- Two of these, 136 mm apart, support the battery box of a small workboat and tie its two frame rails together.
- The rails are 25.4 mm square aluminium tubes; their inner faces are 366.6 mm apart.
- The box has a flat floor, 266 mm across the boat, that must lie flush on both supports.
- M6 screws come down through the floor 114 mm either side of the middle. Nobody can reach under or inside with a spanner after welding.
- A webbing strap, 25 mm wide, passes below both at their middle and is drawn tight against them.
- Box and battery weigh 6.5 kg. Trailer jolts of 3 g make that 191 N over the pair.
- Rain and spray; 80 a year.

Half of 191 N in the middle of a 366.6 mm span gives 8.8 N m. In 25.4 mm square 6061-T6 tube with 3.2 mm wall that is about 5 MPa, so the section is chosen to match the rails and weld flush between them.

The tube is sawn to 366.6 mm. Welding closes both ends, so the screws need threads that can be set from outside: 9 mm holes at ±114 mm, countersunk to 11 mm, take M6 rivet nuts whose heads sink level with the top. The box's floor then lies flat. From the top face to the far wall there are 22.2 mm, enough for a 17.5 mm nut before it is set.

A 4 mm hole in the underside vents the tube during welding and drains it afterwards. At the middle it would lie under the strap, which covers 12.5 mm either side and would hold the water in. The hole is therefore 30 mm from the middle, which leaves 15.5 mm between its edge and the strap.

The part in CadQuery (millimetres):

```python
"""Battery tube."""

import cadquery as cq

SIDES = (-1, 1)
TUBE = 25.4
HALF = TUBE / 2
FRAME_WALL = 3.2
VENT_D = 4
NUT_HOLE, NUT_SINK = 9, 11  # open countersunk M6 rivet nuts
RAIL_Y = 196
INNER_SPAN = 2 * RAIL_Y - TUBE
BATTERY_SCREW_Y = 114  # the screws bear on the box's floor through large washers
BATTERY_VENT_Y = 30  # clear of the strap, which passes under the tube's middle

bore = TUBE - 2 * FRAME_WALL
vent = cq.Workplane("XY").center(BATTERY_VENT_Y, 0).circle(VENT_D / 2).extrude(-TUBE)

result = (
    cq.Workplane("XY")
    .box(INNER_SPAN, TUBE, TUBE)
    .cut(cq.Workplane("XY").box(INNER_SPAN + TUBE, bore, bore))
    .cut(vent)
    .faces(">Z")
    .workplane(origin=(0, 0, HALF))
    .pushPoints([(y * BATTERY_SCREW_Y, 0) for y in SIDES])
    .cskHole(NUT_HOLE, NUT_SINK, 90, depth=HALF)
)
```
